Needed: the cover of a mist robot's base, 2,000 a year. It gets disinfectant spilt on it. Heights are from the floor, plan positions from the robot's axis, front −y, in mm.

- Base shell: top at 148, half width 206; a lip behind its edge reaches half width 202.4 and height 153.
- Steel deck: top at 158, 2 thick, with a notch 26 wide, open to its edge, round each of the two drain pipes below.
- Four posts at (±114, ±110): 12 mm spigots, 10 long, under 16 mm shoulders, clamp the cover to the deck.
- Lidar: 77 square with corners of 11 radius, at (0, −149), on the deck. Its head turns above 172.4. The 4 mm foam round its foot must be squeezed to 2.7.
- Two 16 mm push buttons at (±17, 170).
- Two 14 mm spouts from above end at (±160, 117), height 194; their liquid goes on into 20 mm pipes below.
- Cables rise at (0, 60), needing 60 × 20 clear, to a plate at 200.

Spills decide the shape. The top falls 4 mm from its crown to the rim, and a 4 mm kerb surrounds the lidar's hole, still below the turning head. Below the hole a lip ends 2.7 mm above the deck and squeezes the foam. The skirt drops outside the shell's lip with 0.9 mm or more to spare.

It is moulded in ABS with a 2.5 mm wall, since one shot forms all the upstands. Four sleeves stand on the deck and are as long as the posts' spigots, so the shoulders hold the lid down without bending it. Each drain tube rises to 198, 4 mm above the end of its spout, and its bore narrows from 17 mm at the top to 16.4. A socket of 20.1 mm, 8 deep, takes the pipe below.

The cable trunk rises to 196, so liquid on the lid cannot run in. The buttons get a level pad at 168, because the lid around them slopes.

CAD program (CadQuery, mm):

```python
"""Base lid."""

import math
import cadquery as cq

SIDE_BACK = 95
CORNER_AT = 46
SIDE_ANGLE = math.degrees(math.atan2(CORNER_AT, SIDE_BACK + CORNER_AT))
CORNER_LESS = math.hypot(SIDE_BACK + CORNER_AT, CORNER_AT) - SIDE_BACK
DRAFT = 1
COVE, THIN_COVE = 1.5, 1.25  # inside corners of moulded walls 3 and 2.5 thick
SHELL_TOP_Z = 148
SHELL_TOP_HALF = 206
LID_TOP_Z, LID_EDGE_HALF, LID_WALL = 165, 196, 2.5
LID_CROWN_HALF, LID_CROWN, LID_KERB_H = 60, 4, 4  # the lid falls outward
LID_SEAT_Z = 168  # level seats for the posts and the buttons
BUTTON_X, BUTTON_Y, BUTTON_PAD_D = 17, 170, 33
DRAIN_HALF, DRAIN_FACINGS, DRAIN_D, DRAIN_BORE = 188, (32, 148), 20, 17  # the two drain tubes, at the rear: from above, one takes the overflow, one the leaks
DRAIN_TOP_Z = 198
DRAIN_SOCKET_Z = 162
DRAIN_SOCKET_L = 8
SHEET_T = 2
FRAME_DECK_Z = 156
FRAME_DECK_TOP_Z = FRAME_DECK_Z + SHEET_T
TOP_PLATE_Z = 200
POST_D = 16
POST_SPIGOT_D = 12
DOCK_Y = 60
TRUNK_W, TRUNK_D, TRUNK_TOP_Z = 68, 28, TOP_PLATE_Z - 4
CASTOR_X = 85
CASTOR_Y = 128
BRACKET_TURN = 58
PILLAR_OFF = 34
LIDAR_Y = -149
LIDAR_W = 77
LIDAR_CORNER = 11
LIDAR_FOAM_FITTED = 2.7
KERB_T = 1.8
SIDES = (1, -1)


def spot(half, facing):
    """The point of an outline that faces that way."""
    quarter = round(facing / 90)
    off = facing - 90 * quarter
    (x, y), radius = ((-SIDE_BACK, 0), half + SIDE_BACK) if abs(off) <= SIDE_ANGLE else ((CORNER_AT, math.copysign(CORNER_AT, off)), half - CORNER_LESS)
    x += radius * math.cos(math.radians(off))
    y += radius * math.sin(math.radians(off))
    turn = math.radians(90 * quarter)
    return (x * math.cos(turn) - y * math.sin(turn), x * math.sin(turn) + y * math.cos(turn))


def spots(half, facings):
    return [spot(half, facing) for facing in facings]


def plan(half, z):
    """The outline of eight arcs, at a height."""
    turns = [90 * q + a for q in range(4) for a in (-SIDE_ANGLE, SIDE_ANGLE)] + [360 - SIDE_ANGLE]
    outline = cq.Workplane("XY", origin=(0, 0, z)).moveTo(*spot(half, turns[0]))
    for a, b in zip(turns, turns[1:]):
        outline = outline.threePointArc(spot(half, (a + b) / 2), spot(half, b))
    return outline.close()


def boss(places, d, root, tip, draft=DRAFT):
    """Round bosses or core pins along z, d across at their tips, with draft toward their roots."""
    high = abs(tip - root)
    cone = cq.Solid.makeCone(d / 2 + high * math.tan(math.radians(draft)), d / 2, high, cq.Vector(0, 0, root), cq.Vector(0, 0, tip - root))
    return cq.Workplane(obj=cq.Compound.makeCompound([cone.translate(cq.Vector(x, y, 0)) for x, y in places]))


CASTOR_PLACES = [cq.Location((0, 0, 0), (0, 0, 1), turn) * cq.Location((s * CASTOR_X, CASTOR_Y, 0), (0, 0, 1), s * BRACKET_TURN) for turn in (0, 180) for s in SIDES]


def on_brackets(y):
    return [(place * cq.Location((0, y, 0))).toTuple()[0][:2] for place in CASTOR_PLACES]


PILLARS = on_brackets(-PILLAR_OFF)
DRAINS = spots(DRAIN_HALF, DRAIN_FACINGS)
BUTTONS = [(s * BUTTON_X, BUTTON_Y) for s in SIDES]


def lid_skin(depth):
    """All that lies under the lid's surface, at that depth below it."""
    radius = SHELL_TOP_HALF - 0.4 - LID_EDGE_HALF
    centre_z, r = LID_TOP_Z - radius, radius - depth
    low_z, high_z = SHELL_TOP_Z + 0.3, centre_z + r + LID_CROWN

    def sector(centre, less, start, arc):
        """The section revolved round the centre of one of the plan's arcs."""
        return (
            cq.Workplane("XZ")
            .moveTo(SHELL_TOP_HALF - depth - less, low_z)
            .lineTo(LID_EDGE_HALF + r - less, centre_z)
            .threePointArc((LID_EDGE_HALF + r / math.sqrt(2) - less, centre_z + r / math.sqrt(2)), (LID_EDGE_HALF - less, centre_z + r))
            .lineTo(LID_CROWN_HALF - less, high_z)
            .lineTo(LID_CROWN_HALF - less, low_z)
            .close()
            .revolve(arc, (0, 0), (0, 1))
            .rotate((0, 0, 0), (0, 0, 1), start)
            .translate(centre)
        )

    side = sector((-SIDE_BACK, 0, 0), -SIDE_BACK, -SIDE_ANGLE, 2 * SIDE_ANGLE)
    corner = sector((CORNER_AT, CORNER_AT, 0), CORNER_LESS, SIDE_ANGLE, 90 - 2 * SIDE_ANGLE)
    ring = [part.rotate((0, 0, 0), (0, 0, 1), 90 * q).val() for q in range(4) for part in (side, corner)]
    middle = plan(LID_CROWN_HALF, low_z).extrude(high_z - low_z)
    return cq.Workplane(obj=middle.val().fuse(*ring).clean())


def rounded(width, depth, radius):
    return cq.Sketch().rect(width, depth).vertices().fillet(radius).reset()


def round_lidar(gap):
    """The outline that lies so far outside the lidar's base, about its middle."""
    return rounded(LIDAR_W + 2 * gap, LIDAR_W + 2 * gap, LIDAR_CORNER + gap)


under_z, crown_z, lip_z = LID_TOP_Z - LID_WALL, LID_TOP_Z + LID_CROWN, FRAME_DECK_TOP_Z + LIDAR_FOAM_FITTED
outside = lid_skin(0)

# leads spills round the lidar's hole
kerb = (
    cq.Workplane("XY", origin=(0, LIDAR_Y, LID_TOP_Z - 1))
    .placeSketch(round_lidar(1 + KERB_T))
    .extrude(LID_CROWN + LID_KERB_H, taper=DRAFT)
    .intersect(outside.translate((0, 0, LID_KERB_H)))
)

# presses on the lidar's gasket
lip = (
    cq.Workplane("XY", origin=(0, LIDAR_Y, lip_z))
    .placeSketch(round_lidar(1 + KERB_T))
    .extrude(LID_SEAT_Z - lip_z, taper=-DRAFT)
    .intersect(lid_skin(LID_WALL / 2))
)

# for the harness; its root is rounded into a foot that is level with the crown
foot = (
    cq.Workplane("XY", origin=(0, DOCK_Y, LID_SEAT_Z))
    .placeSketch(rounded(TRUNK_W + 2 + 2 * COVE, TRUNK_D + 2 + 2 * COVE, 9 + COVE))
    .extrude(crown_z - LID_SEAT_Z)
)
root_x, root_y = (TRUNK_W + 2 + COVE) / 2, (TRUNK_D + 2 + COVE) / 2
trunk = (
    cq.Workplane("XY", origin=(0, DOCK_Y, crown_z))
    .placeSketch(rounded(TRUNK_W + 2, TRUNK_D + 2, 9))
    .extrude(TRUNK_TOP_Z - crown_z, taper=DRAFT)
    .union(foot)
    .edges(cq.selectors.BoxSelector((-root_x, DOCK_Y - root_y, crown_z - 0.5), (root_x, DOCK_Y + root_y, crown_z + 0.5), boundingbox=True))
    .fillet(THIN_COVE)
)

# pad for the buttons
pad_root_d = BUTTON_PAD_D + 2 * (LID_SEAT_Z - LID_TOP_Z) * math.tan(math.radians(DRAFT))
pad = (
    cq.Workplane("XY", origin=(0, BUTTON_Y, LID_TOP_Z))
    .slot2D(2 * BUTTON_X + pad_root_d, pad_root_d)
    .extrude(LID_SEAT_Z - LID_TOP_Z, taper=DRAFT)
)
pad_hollow = (
    cq.Workplane("XY", origin=(0, BUTTON_Y, under_z))
    .slot2D(2 * BUTTON_X + BUTTON_PAD_D - 2 * LID_WALL, BUTTON_PAD_D - 2 * LID_WALL)
    .extrude(LID_SEAT_Z - LID_TOP_Z, taper=DRAFT)
)
lid = outside.union(kerb).union(pad).cut(lid_skin(LID_WALL)).cut(pad_hollow).union(lip)

# sleeves that stand on the frame deck
lid = (
    lid.union(boss(PILLARS, POST_D, LID_TOP_Z, FRAME_DECK_TOP_Z))
    .union(boss(PILLARS, POST_D + 1, LID_TOP_Z, LID_SEAT_Z))
    .cut(boss(PILLARS, POST_SPIGOT_D + 0.3, LID_SEAT_Z, FRAME_DECK_TOP_Z))
)

# the drains' mouths, and under them the sockets of their pipes
lid = (
    lid.union(boss(DRAINS, DRAIN_D, under_z + 1, DRAIN_TOP_Z, DRAFT / 2))
    .union(boss(DRAINS, DRAIN_D + 4, under_z + 1, DRAIN_SOCKET_Z - DRAIN_SOCKET_L))
    .cut(boss(DRAINS, DRAIN_BORE - 0.6, DRAIN_TOP_Z, DRAIN_SOCKET_Z, DRAFT / 2))
    .cut(boss(DRAINS, DRAIN_D + 0.1, DRAIN_SOCKET_Z - DRAIN_SOCKET_L, DRAIN_SOCKET_Z))
)

trunk_hollow = (
    cq.Workplane("XY", origin=(0, DOCK_Y, LID_TOP_Z))
    .placeSketch(rounded(TRUNK_W - 2, TRUNK_D - 2, 7))
    .extrude(TRUNK_TOP_Z - LID_TOP_Z, taper=DRAFT)
)
lidar_hole = (
    cq.Workplane("XY", origin=(0, LIDAR_Y, lip_z))
    .placeSketch(round_lidar(0.8))
    .extrude(LID_TOP_Z + LID_CROWN + LID_KERB_H - lip_z, taper=-DRAFT)
)
lid = lid.union(trunk).cut(trunk_hollow).cut(lidar_hole).cut(boss(BUTTONS, 16.2, under_z, LID_SEAT_Z, 0) if False else cq.Workplane("XY", origin=(0, 0, under_z)).pushPoints(BUTTONS).circle(16.2 / 2).extrude(LID_SEAT_Z - under_z))

result = lid
```
